This is the upright wall of the chamber in which tissue samples are processed. A ring closes it below and a flange above; both are welded on, and their joints will be made to suit your section.

Heights are from the lower joint, which is level. Baskets 206 mm across turn inside on the chamber's axis. The flange's underside crosses the axis at 246 mm and slopes 12°, lowest at the front. Four sensor bosses of 29.9 mm enter at the rear, at 56, 102, 148 and 184 mm. An 8 mm air tube enters 30° round from the rear, toward the right as seen from the front, at 248 mm. The chamber passes through a 260 mm hole in the deck.

Inside are formalin, alcohol, xylene and wax at 62 °C, in turn, at up to 40 kPa below or 35 kPa above the room. A heater is glued round the outside. We have saws, lathes and welders, but no drawing press. 500 a year.

Welded seams, four aggressive liquids and no drawing press point to stock pipe in 316 stainless. A 219 × 3 mm pipe leaves 3.5 mm round the baskets and has no lengthwise seam for us to weld.

Strength is no issue. The hoop stress at 40 kPa is 0.04 × 219 / (2 × 3) = 1.5 MPa. Even an endless pipe of this section would collapse only at about 1.1 MPa, over 25 times the load.

The pipe is sawn square below. Above, one 12° mitre meets the flange, so the wall is about 223 mm high in front and 270 mm behind. The holes are then drilled: four of 30 mm for the bosses and one of 8.1 mm for the air tube, each a close fit for welding.

The top two boss holes are only 36 mm apart, which leaves a 6 mm bridge. The welder should let one boss cool before starting the next.

The model, in CadQuery:

```python
"""Chamber wall, about its own axis. +x is the front, +y the right. Heights are from the floor under the cabinet: the lower joint lies at z = 812."""

import math
import cadquery as cq

WALL_D, WALL_T, SLOPE, RIM_Z = 219, 3, 12, 1064
FLANGE_T = 5.5
RISER_ANGLE = 150
RISER_Z = 1060
RISER_TUBE = (8, 1)
BASE_Z = 790
BASE_H = 22
CARRIER_Z = 816
CARRIER_T = 3
BASKET_H = 46
BASKET_Z = CARRIER_Z + CARRIER_T
LEVELS = (*(BASKET_Z + k * BASKET_H + 3 for k in (1, 2, 3)), 996)  # over each layer of baskets, and overfill
BOSS_D = 30


def polar(r, angle):
    return r * math.cos(math.radians(angle)), r * math.sin(math.radians(angle))


WALL_PORTS = [(0, z) for z in LEVELS]
UNDER_FLANGE = RIM_Z - FLANGE_T / math.cos(math.radians(SLOPE))

wall = (
    cq.Workplane("XY", origin=(0, 0, BASE_Z + BASE_H))
    .circle(WALL_D / 2)
    .circle(WALL_D / 2 - WALL_T)
    .extrude(1100 - BASE_Z - BASE_H)
)

# sloped top, under the flange
slope_x, slope_z = math.cos(math.radians(SLOPE)), math.sin(math.radians(SLOPE))
above = (
    cq.Workplane(cq.Plane(origin=(0, 0, UNDER_FLANGE), xDir=(slope_x, 0, -slope_z), normal=(slope_z, 0, slope_x)))
    .rect(2 * WALL_D, 2 * WALL_D)
    .extrude(100)
)
wall = wall.cut(above)

# ports through the back of the wall
ports = cq.Workplane("YZ").pushPoints(WALL_PORTS).circle(BOSS_D / 2).extrude(-WALL_D)
wall = wall.cut(ports)

# hole for the riser tube
riser = (
    cq.Workplane(cq.Plane(origin=(0, 0, RISER_Z), xDir=(0, 0, 1), normal=(*polar(1, RISER_ANGLE), 0)))
    .circle((RISER_TUBE[0] + 0.1) / 2)
    .extrude(WALL_D)
)
wall = wall.cut(riser)

result = wall
```
